- An idler wheel turns on an M8 bolt that sticks out from a square tube. One spacer goes between the wheel's two bearings, and another between the inner bearing and the tube.
- Both gaps are 16 mm.
- Bearings: 8 × 22 × 7 mm. The inner ring's shoulder is 13.2 mm; nothing may rub on the seal beyond it.
- The tube's wall has an 8.2 mm hole, backed from inside by a sleeve 12 mm across.
- The bolt is tightened to about 10 kN, all of which passes through the piece.
- Each wheel presses on a tree with some 225 N; rain and dust.
- 200 a year.

Bolt and gap fix the bore and the length: 8.2 mm and 16 mm. The outside diameter is the real choice. It has to stay below the ring's 13.2 mm shoulder, and should match the 12 mm sleeve behind the tube's wall, so that the squeeze runs straight through and doesn't bend the wall in. I take 11.95 mm.

With 0.3 mm chamfers, each end face keeps about 40 mm², so 10 kN presses with 250 MPa. That is close to the yield of 6061, so the piece is turned from 7075-T6, which has about twice that strength and stays light.

Both gaps are alike, so one piece serves them and can't be put in the wrong place.

The part in FreeCAD (millimetres):

```python
"""Idler spacer."""

import FreeCAD as App
import Part
from FreeCAD import Vector

CLEAR = {3: 3.4, 4: 4.5, 5: 5.5, 6: 6.6, 8: 8.2}  # clearance holes
SPACER_D = 12
IDLER_SPACER = 16


def turned(profile):
    """Revolves points (radius, z) about Z."""
    points = [Vector(r, 0, z) for r, z in profile]
    face = Part.Face(Part.makePolygon(points + points[:1]))
    return face.revolve(Vector(0, 0, 0), Vector(0, 0, 1), 360)


def sleeve(bore, d, length, inner=0.3):
    return [
        (bore / 2, inner),
        (bore / 2 + inner, 0),
        (d / 2 - 0.3, 0),
        (d / 2, 0.3),
        (d / 2, length - 0.3),
        (d / 2 - 0.3, length),
        (bore / 2 + inner, length),
        (bore / 2, length - inner),
    ]


IDLER_SLEEVE = sleeve(CLEAR[8], SPACER_D - 0.05, IDLER_SPACER)

result = turned(IDLER_SLEEVE)
Part.show(result)
```
